- The upper end stop of a lift: it sits on top of a guide post, and a sliding sleeve runs up against it.
- Datum: the post's top face.
- Post: 19.9 mm across, with an M8 thread 18 deep in its end.
- Sleeve: a shoulder with a 22 mm bore, chamfered 0.5 mm at its upper edge, strikes from below. Above that shoulder the sleeve is open to 34 mm and passes round the cap.
- With the lift down, a turning disc comes to 10 mm above the post's end.
- If the drive overruns, each post takes 2.25 kN upward.
- It goes on after the sleeve has been lowered over the post.
- 1,600 a year.

Only 10 mm is free over the post, and an M8 socket head alone is 8 mm high. So the cap is a 6 mm disc with a countersunk screw that ends flush, and 4 mm stays clear under the turning disc.

At 32 mm across, it has 1 mm of play all round in the sleeve. It meets the shoulder on a ring from 23 to 31 mm, between the shoulder's chamfer and its own, and 2.25 kN over that ring is 6.6 MPa. The cap bends between this ring and the screw's head, with about 30 MPa at the countersink's rim. The M8 screw sees about 61 MPa in tension.

Round, small and wanted by the thousand, it is turned and parted from free-cutting bar, then faced on the back so that it sits square on the post.

CAD program (build123d, mm):

```python
"""Post cap."""

import math
from build123d import *

CLEAR = {3: 3.4, 4: 4.5, 5: 5.5, 6: 6.6, 8: 9, 10: 11}  # clearance holes


def outline(points):
    """A polygon through (x, y) or (x, y, corner radius)."""
    corners = [p[:2] for p in points]
    turning = sum(a[0] * b[1] - b[0] * a[1] for a, b in zip(corners, corners[1:] + corners[:1]))
    with BuildSketch() as sketch:
        Polygon(*(corners if turning > 0 else corners[::-1]), align=None)
        for x, y, *radius in points:
            if radius:
                fillet(sketch.vertices().sort_by_distance((x, y, 0))[0], radius[0])
    return sketch.sketch


def stepped(steps, edge, way):
    """Points (radius, z) along steps of (diameter, from, to), with the corners that stand out chamfered; way is 1 outside and -1 in a bore."""
    points = []
    for k, (d, z0, z1) in enumerate(steps):
        for z, along, other in ((z0, 1, k - 1), (z1, -1, k + 1)):
            proud = way * (d - steps[other][0]) / 2 if 0 <= other < len(steps) else math.inf
            corner = [(d / 2 - way * edge, z), (d / 2, z + along * edge)] if proud > 1.5 * edge else [(d / 2, z)]
            points += corner[::along]
    return points


def turned(outside, inside=(), edge=0.5):
    """The half section of a turned piece, with lead-in chamfers."""
    bore = stepped(inside, edge, -1) if inside else [(0, outside[0][1]), (0, outside[-1][2])]
    return Plane.XZ * outline(stepped(outside, edge, 1) + bore[::-1])


def sunk(points, d, plane, depth=12):
    """Countersunk holes for ISO 10642 heads."""
    with Locations(plane), Locations(*points):
        CounterSinkHole(CLEAR[d] / 2, 1.12 * d, depth, 90)


def above(z):
    return Plane.XY.offset(z)


def end_washer(d, high, screw):
    with BuildPart() as part:
        revolve(turned([(d, 0, high)]), Axis.Z)
        sunk([(0, 0)], screw, above(high))
    return part.part


POST_CAP = (32, 6, 8)

result = end_washer(*POST_CAP)
```
